Wanted: the driving gear for a robot's forearm roll, 150 a year.

Everything counts from the motor's flange face. The shaft is 14 mm across, ends at 40 mm, and has a 5 mm parallel key whose keyway needs 9.3 mm from the axis. The driven wheel has 60 teeth of module 1.5, 20° pressure angle, and lies from 25 to 39 mm. The shafts are 78 mm apart. A plate with a 70 mm bore surrounds the shaft up to 12 mm; beyond it the room is 84 mm across and ends at 47 mm.

The motor is held to about 4 N m at peak and runs up to 4,090 rev/min, reversing constantly. The gears run in grease. Backlash should stay near 0.15 mm, since it shows at the tool.

The centre distance fixes the count: 2 × 78 / 1.5 − 60 = 44 teeth, on a 66 mm pitch circle. The tooth force is small, 4 / 0.033 = 121 N, so wear and running true matter more than strength. The pitch line moves at 14 m/s.

I turn the blank from 42CrMo4, hob the teeth and nitride them. Nitriding is done at a temperature low enough to keep the teeth true, so they need no grinding; only the bore is ground afterwards.

The teeth are 16 mm wide against the wheel's 14, which allows 1 mm of error either way along the shaft. A hub 30 mm across and 14 mm long points back to the motor and ends inside the plate's bore, so it uses room that is there anyway. It lengthens the grip on the shaft and carries an M5 set screw that presses on the key, which stops the gear from creeping along.

The part in CadQuery (millimetres):

```python
"""Axis 4 pinion. Its toothed end lies on z = 0, level with the shaft's end 40 mm from the motor's flange face; z runs back toward the motor."""

import math
import cadquery as cq

LEAD_IN = 0.5
SHAFT, KEY = 14, 5
KEYWAY = 9.3
BACKLASH = 0.15
GEARS_4 = (1.5, 44)
PINION_4 = (16, 30, 14)
SET_SCREW = 5


def polar(r, angle):
    return r * math.cos(math.radians(angle)), r * math.sin(math.radians(angle))


def gear_outline(plane, module, teeth):
    """Involute teeth of 20 degrees, one of them centred on +x; the blank gives their tips."""
    pitch, involute = module * teeth / 2, lambda a: math.tan(a) - a
    base, tip, root = pitch * math.cos(math.radians(20)), pitch + module + 0.05, pitch - 1.25 * module
    step = 360 / teeth

    def half(r):
        return math.degrees((math.pi * module - BACKLASH) / 4 / pitch + involute(math.radians(20)) - involute(math.acos(min(base / r, 1))))

    def at(r, side, turn):
        return polar(r, turn + side * half(r))

    outline = plane.moveTo(*at(root, -1, 0))
    for k in range(teeth):
        turn = k * step
        outline = (
            outline
            .threePointArc(at(pitch, -1, turn), at(tip, -1, turn))
            .threePointArc(polar(tip, turn), at(tip, 1, turn))
            .threePointArc(at(pitch, 1, turn), at(root, 1, turn))
            .threePointArc(polar(root, turn + step / 2), at(root, -1, turn + step))
        )
    return outline.close()


def tip_diameter(module, teeth):
    return module * (teeth + 2)


width, hub, length = PINION_4
total = width + length
r_tip, r_hub, r_bore = tip_diameter(*GEARS_4) / 2, hub / 2, SHAFT / 2

# the turned blank, with every outside corner broken
blank = (
    cq.Workplane("XZ")
    .polyline([
        (r_tip - LEAD_IN, 0),
        (r_tip, LEAD_IN),
        (r_tip, width - LEAD_IN),
        (r_tip - LEAD_IN, width),
        (r_hub, width),
        (r_hub, total - LEAD_IN),
        (r_hub - LEAD_IN, total),
        (r_bore + LEAD_IN, total),
        (r_bore, total - LEAD_IN),
        (r_bore, LEAD_IN),
        (r_bore + LEAD_IN, 0),
    ])
    .close()
    .revolve(360, (0, 0, 0), (0, 1, 0))
)

# set screw on the key
set_screw = (
    cq.Workplane("YZ", origin=(r_hub + 0.5, 0, total - 7))
    .circle(SET_SCREW / 2)
    .extrude(-(r_hub - KEYWAY + 1.5))
)

keyway = cq.Workplane("XY").box(KEYWAY, KEY, 200, centered=(False, True, True))

teeth = gear_outline(cq.Workplane("XY", origin=(0, 0, -1)), *GEARS_4).extrude(total + 2)

result = blank.cut(set_screw).cut(keyway).intersect(teeth)
```
